Three shaft ends in each machine need the same stop, to keep what sits on the shaft from sliding off. That makes 900 a year.

Each shaft has an M6 thread in its end, and ends 0.5 mm short of the face to be held:

1. a 17 mm shaft in a bevel gear, whose face is 30.5 mm across;
2. a 17 mm shaft in a torque limiter, whose face is 42 mm across;
3. a 15 mm shaft in a 6202 ball bearing. Only the inner ring may be touched. The outer ring begins at 29 mm diameter, and the seal between them lies 0.3 mm back.

At the limiter a moving rod crosses the shaft's end. Nothing may stand more than 5.5 mm from the face there, screw included.

The part turns with its shaft, at up to 93 rpm. It carries the screw's own pull and little else. All three places are under the table, where some damp gets in.

The rod at the limiter decides the shape. A cap screw's head alone is 6 mm high and would be hit, so the screw is countersunk and ends flush.

An M6 countersunk head needs a cone about 3.4 mm deep above the 6.6 mm hole. At 4.5 mm thick the washer holds all of it, keeps 1.1 mm of straight hole below, and stays 1 mm inside the limit.

The diameter is 22 mm. That bears on the held part over a ring about 2 mm wide round the 17 mm shafts, and about 3 mm wide on the bearing's inner ring. It also stays well inside the bearing's outer ring at 29 mm. As the shafts end 0.5 mm short, the screw presses the washer on the part and not on the shaft.

One size for all three places makes 900 a year, drilled, countersunk and parted from bar on a lathe. Free-cutting steel suits that, and the load asks for nothing stronger. Zinc plating keeps the damp off.

CAD program (build123d, mm):

```python
"""End washer."""

from build123d import *

CLEAR = {3: 3.4, 4: 4.5, 5: 5.5, 6: 6.6, 8: 9}
END_WASHER_T = 4.5
UP = (0, 0, 1)
DOWN = (0, 0, -1)
CUT, STANDING, MIDDLE = Mode.SUBTRACT, (Align.CENTER, Align.CENTER, Align.MIN), [(0, 0)]


def at_z(z, p):
    return Vector(Vector(p).X, Vector(p).Y, z)


def seat(point, way):
    """The piece's Z points that way."""
    return Plane(Vector(point), z_dir=way).location


def peg(d, length, points, way, mode=Mode.ADD):
    with Locations(*[seat(p, way) for p in points]):
        Cylinder(d / 2, length, align=STANDING, mode=mode)


def drill(d, depth, points, way):
    peg(d, depth, points, way, CUT)


def disc(d, z0, z1, places=MIDDLE):
    peg(d, z1 - z0, [at_z(z0, p) for p in places], UP)


def bore(d, z0, z1, places=MIDDLE):
    drill(d, z1 - z0, [at_z(z0, p) for p in places], UP)


def countersink(d, points, way):
    """Seat for an ISO 10642 head whose top lies at the points."""
    with Locations(*[seat(p, way) for p in points]):
        Cone(1.12 * d, 0.4 * d, 0.72 * d, align=STANDING, mode=CUT)


with BuildPart() as piece:
    disc(22, 0, END_WASHER_T)
    bore(CLEAR[6], 0, END_WASHER_T)
    countersink(6, [(0, 0, END_WASHER_T)], DOWN)

result = piece.part
```
